This part closes the suction fan of a robot vacuum from above. The dust bin sits over it and is taken out daily, which leaves the fan's eye open to fingers. Datum: fan axis, heights from the floor; mm.

- Fan housing: open top at z 40.5, wall 1.6. Inside, a spiral grows from radius 31 (at 59°) to 40 (at 360°), then a spout from x 16 to 40 runs to y 57.2. The joint must be airtight and permanent.
- Impeller: 18,000 rpm, inlet 26 across. Its inlet lip has an outer radius of 14.2 and ends at z 39.9; the disc round it lies at z 39. Little air should leak back there.
- A foam ring, bore 27, outside 41, 6 thick, lies on top and seals to the bin.
- The bin's seat passes over at z 42.5, with a 42 opening round the axis.
- Pressure 2.2 kPa.
- 100,000 a year.

Only 2 mm lie between the fan housing and the bin's seat, so the cover is a flat ABS plate of 1.5 mm. It repeats the housing's outline. A tongue 1 mm deep runs inside the wall and centres the plate while the two are welded. A plate that lay flat on the wall would have nothing to focus an ultrasonic weld, and the seam couldn't be relied on to be airtight. So its underside has a pointed ridge, 0.3 mm high and 0.6 mm wide at its root, along the middle of the wall everywhere but across the spout's mouth. The ridge melts first and lets the plate down onto the wall; when it touches, the tongue already reaches 0.7 mm into the housing.

Round the eye, a collar of inner radius 14.9 reaches down past the impeller's lip. It overlaps the lip by 0.4 mm at 0.7 mm distance and stays 0.5 mm above the disc, which narrows the way back for the air without touching.

The finger guard is moulded in: four bars and one across, 1.3 mm wide, with gaps of 4.3 mm. They cover about a quarter of the 26.8 mm eye. The bars are 3 mm high for stiffness; above the plate they keep within the foam ring's bore. Tongue, ridge and collar point down and the bars up, so the mould simply opens.

The model, in CadQuery:

```python
"""Fan cover."""

import math
import cadquery as cq

THIN = 1.5
DRAFT = 1
FAN_Z = (27, 40.5)
EYE_D = 26
SCROLL_R, SPOUT_X, SPOUT_L = (31, 40), 16, 57.2  # inside of the fan housing: the spiral's radii, the spout's inner side and its end
GUARD_BARS, GUARD_PITCH, GUARD_T, GUARD_H = 4, 5.6, 1.3, 3  # the grille over the impeller's eye


def polar(r, angle):
    return r * math.cos(math.radians(angle)), r * math.sin(math.radians(angle))


def turned(points):
    """A section drawn in radius and height, revolved about z."""
    return cq.Workplane("XZ").polyline(points).close().revolve(360, (0, 0), (0, 1))


def scroll_section(grow, spout=SPOUT_L):
    """A spiral from the tongue round to the spout."""
    small, large = (r + grow for r in SCROLL_R)
    tongue = math.degrees(math.acos((SPOUT_X - grow) / small))
    spiral = [polar(small + (large - small) * k / 8, tongue + (360 - tongue) * k / 8) for k in range(9)]
    path = cq.Workplane("XY").moveTo(*spiral[0])
    for k in range(0, 8, 2):
        path = path.threePointArc(spiral[k + 1], spiral[k + 2])
    wire = path.lineTo(large, spout).lineTo(spiral[0][0], spout).close().val()
    return (
        cq.Sketch()
        .face(wire)
        .vertices(cq.selectors.NearestToPointSelector((*spiral[0], 0)))
        .fillet(max(0.5, 1.2 - grow))
    )


low, eye = FAN_Z[1], EYE_D / 2
base = cq.Workplane("XY", origin=(0, 0, low))

plate = base.placeSketch(scroll_section(1.7)).extrude(THIN)

# a tongue that centres it for welding
rim = (
    base.placeSketch(scroll_section(-0.15, SPOUT_L - 0.2)).extrude(-1)
    .cut(base.placeSketch(scroll_section(-1.25, SPOUT_L + 2)).extrude(-1))
)

# a ridge that melts into the middle of the housing's wall
ridge = (
    base.placeSketch(scroll_section(1.1)).extrude(0.3, taper=40)
    .mirror("XY", (0, 0, low))
    .cut(
        cq.Workplane("XY", origin=(0, 0, low - 0.3))
        .placeSketch(scroll_section(0.75, SPOUT_L + 2))
        .extrude(0.3, taper=40)
    )
)

# a collar round the shroud's lip
collar = turned([(eye + 1.9, low), (eye + 3.2, low), (eye + 3.1, low - 1), (eye + 1.9, low - 1)])

cover = (
    plate.union(rim).union(ridge).union(collar)
    .faces(">Z").workplane(origin=(0, 0, 0))
    .hole(EYE_D + 0.8)
)

# The grille keeps fingers and litter from the impeller when the bin is out
bars = (
    base.rarray(GUARD_PITCH, 1, GUARD_BARS, 1)
    .rect(GUARD_T, 2 * EYE_D)
    .extrude(GUARD_H, taper=DRAFT)
    .union(base.rect(2 * EYE_D, GUARD_T).extrude(GUARD_H, taper=DRAFT))
)
room = turned([
    (0, low),
    (eye + 1, low),
    (eye + 1, low + THIN),
    (eye + 0.3, low + THIN),
    (eye + 0.3 - (GUARD_H - THIN) * math.tan(math.radians(10)), low + GUARD_H),
    (0, low + GUARD_H),
])

result = cover.union(bars.intersect(room))
```
